A toothed belt runs in an open pocket in the cheek of a robot's wrist fork, and needs a cover against concrete dust and splashed water. From the upper pulley's centre, with the lower pulley 90 mm along x, the cheek's outline is two arcs of 71 and 58 mm radius joined by tangents, and the pocket's is the same with 52 and 36 mm; M5 threads lie at (0, ±59), (−59, 0), (90, ±46) and (136, 0), and the drive's highest screw stands 8.8 mm out of the cheek's face. The cover must also hold the M6 screw of a clip for the tool's light air and signal lines, beside the belt near mid-length. Two hundred are needed a year.

The drive stands out of the cheek, so the cover has to be a shallow dish with a broad, flat rim for sealant. At 200 a year I mill it from 6061-T6 plate in two set-ups; a die would not pay.

The plate is 12 mm thick and follows the cheek's outline. A 9.5 mm deep hollow, shaped like the belt pocket, clears the highest screw by 0.7 mm and leaves a 2.5 mm floor. The rim is 19 to 22 mm wide.

The six M5 heads sink 6 mm into the rim and leave 6 mm under them, so nothing catches a passing cable. A 6 mm chamfer runs round the outer edge. The clip's M6 thread goes through the full 12 mm of the rim at (45, −52), clear of hollow and chamfer, so it needs no insert.

The model, in FreeCAD:

```python
"""Belt cover."""

import math
import FreeCAD as App
import Part
from FreeCAD import Vector

CLEAR = {5: 5.5}
SINK = {5: 10}
P_CLIP_HX = 16
FAR_R = 71
FAR_LOW_R = 58
FAR_COVER_T = 12
LOWER_SHAFT = 90
BELT_ROOM = (52, 36)
DOWN = Vector(0, 0, -1)


def tapped(place, m, thread):
    return Part.makeCylinder(m / 2, thread, place, DOWN)


def clearance(points, z, m, depth, sunk):
    out = []
    for x, y in points:
        place = Vector(x, y, z)
        out.append(Part.makeCylinder(CLEAR[m] / 2, depth + 1, place, DOWN))
        out.append(Part.makeCylinder(SINK[m] / 2, sunk, place, DOWN))
    return out


def egg(r0, r1, apart):
    """Two circles on the x axis and their tangents."""
    s = (r0 - r1) / apart
    c = math.sqrt(1 - s * s)
    a = Vector(r0 * s, r0 * c, 0)
    b = Vector(r0 * s, -r0 * c, 0)
    d = Vector(apart + r1 * s, -r1 * c, 0)
    e = Vector(apart + r1 * s, r1 * c, 0)
    return Part.Face(Part.Wire([
        Part.Arc(a, Vector(-r0, 0, 0), b).toShape(),
        Part.LineSegment(b, d).toShape(),
        Part.Arc(d, Vector(apart + r1, 0, 0), e).toShape(),
        Part.LineSegment(e, a).toShape(),
    ]))


FAR_COVER_SCREWS = [(0, -59), (0, 59), (-59, 0), (LOWER_SHAFT, -46), (LOWER_SHAFT, 46), (LOWER_SHAFT + 46, 0)]
FAR_COVER_CHAMFER, FAR_COVER_HOLLOW = 6, 9.5
COVER_CLIP_AT = App.Placement(Vector(LOWER_SHAFT / 2, -36, FAR_COVER_T), App.Rotation(Vector(0, 0, 1), -90))
FAR_COVER_HOLES = clearance(FAR_COVER_SCREWS, FAR_COVER_T, 5, FAR_COVER_T, 6)
FAR_COVER_HOLES.append(tapped(COVER_CLIP_AT.multVec(Vector(P_CLIP_HX, 0, 0)), 6, FAR_COVER_T + 2))

cover = egg(FAR_R, FAR_LOW_R, LOWER_SHAFT).extrude(Vector(0, 0, FAR_COVER_T))
top_edges = [e for e in cover.Edges if e.CenterOfMass.z > FAR_COVER_T - 0.01]
cover = cover.makeChamfer(FAR_COVER_CHAMFER, top_edges)
cover = cover.cut(egg(*BELT_ROOM, LOWER_SHAFT).extrude(Vector(0, 0, FAR_COVER_HOLLOW)))
cover = cover.cut(FAR_COVER_HOLES)

result = cover.removeSplitter()
Part.show(result)
```
